The feed of our imaging radar is an aluminium body, 300 mm wide and 830 long, open underneath. A wave channel 64 wide and 30 deep runs along its middle, from 36 to 822 mm from the mounting end, with lightening wells on both sides. Design the part that closes the underside and lets the 3.2 GHz power out as a fan: narrow along the channel, wide across it.

Positions are from the mounting end and the centre line. There are three wells on each side, 40 to 146 mm from the centre line; each is 261 mm long, and they begin at 36, 301 and 565 mm. Tapped M3 holes lie 36 mm to each side, at 50, 200, 350, 500, 650 and 800 mm. A coaxial probe enters on the centre line at 70 mm and needs a 12 mm opening. The seams along the channel must conduct. It works in vacuum at up to 100 °C either way, after a 15 g launch. We need one a year.

A row of slots in a flat plate turns the channel itself into the antenna, so nothing else is needed. I use 2 mm 5052 sheet, which expands with the body. It is laser-cut, since slot positions matter and one plate justifies no tool, and left bare for a bond of silver-filled epoxy to the body's bare rims. The screws stand 150 mm apart, over one and a half wavelengths, so they can't close the seams alone; the epoxy makes them conduct, and holds the plate's outer edges.

At 3.2 GHz the wavelength is 93.7 mm, and 137.5 mm inside a channel 64 wide. The ten slots are 46 x 5 mm, about half a free wavelength long. They stand 70 mm apart, close to half the channel's wavelength, and 8 mm to alternate sides of the centre line, so that they radiate nearly in phase. The 1.2 mm excess per step adds up to about 30° over the row, which a pattern test must accept. The last slot lies at 788 mm, 34 mm from the channel's closed end, or a quarter wave.

The plate covers the full 300 x 830 mm, so it shuts the wells too. Without vents, in vacuum the air shut in at 0.1 MPa would push on it with about 2.8 kN at each well of 106 x 261 mm. So it has a 3 mm hole into each of the six, 93 mm to each side of the centre line at 166, 431 and 696 mm. Its screw holes are 3.4 mm.

CAD program (build123d, mm):

```python
"""Slot plate."""

from build123d import *

CLEAR = {3: 3.4, 4: 4.5, 5: 5.5, 8: 9}
FEED_L = 830
FEED_W = 300
FEED_LID = 2
FEED_GUIDE, FEED_WALL = (64, 30), 8  # the channel's width and depth, and the wall on each side of it
FEED_SLOTS = (158, 70, 10)
FEED_LID_SCREWS = range(50, FEED_L, 150)
FEED_PROBE = 70
FEED_LID_HOLES = [(s * (FEED_GUIDE[0] + FEED_WALL) / 2, y) for s in (-1, 1) for y in FEED_LID_SCREWS]
FEED_VENT_D = 3
FEED_VENTS = [(s * 93, y) for s in (-1, 1) for y in (166, 431, 696)]  # one into the middle of each well, to let its air out

first, pitch, count = FEED_SLOTS
with BuildPart() as plate:
    with BuildSketch():
        Rectangle(FEED_W, FEED_L, align=(Align.CENTER, Align.MIN))
        with Locations(*[((-1) ** k * 8, first + pitch * k) for k in range(count)]):
            SlotOverall(46, 5, rotation=90, mode=Mode.SUBTRACT)
        with Locations(*FEED_LID_HOLES):
            Circle(CLEAR[3] / 2, mode=Mode.SUBTRACT)
        with Locations((0, FEED_PROBE)):
            Circle(6, mode=Mode.SUBTRACT)
        with Locations(*FEED_VENTS):
            Circle(FEED_VENT_D / 2, mode=Mode.SUBTRACT)
    extrude(amount=-FEED_LID)

result = plate.part
```
